- Job: one of the two rear corner posts in the welded stand of a 513 kg wafer saw. It joins the floor plate to the ring of rails that bears the machine's iron base.
- Datum: top of the 10 mm steel floor plate, on which the post stands.
- Lower rails, 40 mm square, meet its front and inner faces from 0 to 40 mm. Upper rails of the same size meet them from 355 to 395 mm.
- The upper frame's sill, 30 mm wide and flush with the post's outer face, lies across the post at 395 mm.
- A 12 mm round boss for a side panel's screw sits on the outer face, 20 mm up.
- Downward load: half the machine, 2,520 N, if it rocks on two diagonal corners.
- Sideways load: 525 N, a quarter of the 2,100 N peak of the drive that moves the spindle's saddle. The table's drive peaks at 1,070 N.
- Indoors at 20 to 25 °C, with drips possible.
- 300 a year.

The post has to carry weight and resist the shoving of table and saddle, and four rails must butt squarely against it. I saw it from 40 x 40 x 3 mm square tube in S235, which welds readily to the floor plate and rails.

Its 40 mm faces match the rails, so the joints lie flush. The length is 395 mm, which brings its top level with the upper rails, so the sill lies flat across both. But the sill alone would leave a 7 mm slot of an open tube's top uncovered, where drips could run in, stand on the floor plate and rust the post from inside. So I close the top with a 3 mm steel cap, cut to fit the 34 mm bore, welded in all round and ground flush. One of the castor's tapped holes in the floor plate opens into the bore, and lets hot air out while the post is welded down.

Weight hardly matters: 2,520 N on about 430 mm² is 6 MPa. Sideways, the free length between the rails is 315 mm. With I ≈ 97,000 mm⁴ and both ends held, 525 N moves the top by 525 × 315³/(12 × 210,000 × 97,000) = 0.07 mm.

The tube has no holes, because the panel's screw goes into the welded boss. It is powder coated with the finished stand.

The model, in CadQuery:

```python
"""Stand rear post. The origin is at its mid-length, 197.5 mm above the top of the floor plate; FLOOR_Z and STAND_TOP are heights above the ground."""

import cadquery as cq

STAND_TUBE, STAND_WALL = 40, 3
CAP_T = 3  # welded into the top and ground flush, as the sill doesn't cover the whole bore
FLOOR_Z = (100, 110)
STAND_TOP = 505


def box_tube(length, width, wall, cap):
    """A square tube, closed at the top by a cap within its bore."""
    outer = cq.Workplane("XY").box(width, width, length).edges("|Z").fillet(wall + 1)
    inner = cq.Workplane("XY", origin=(0, 0, -cap / 2)).box(width - 2 * wall, width - 2 * wall, length - cap).edges("|Z").fillet(1)
    return outer.cut(inner)


result = box_tube(STAND_TOP - FLOOR_Z[1], STAND_TUBE, STAND_WALL, CAP_T)
```
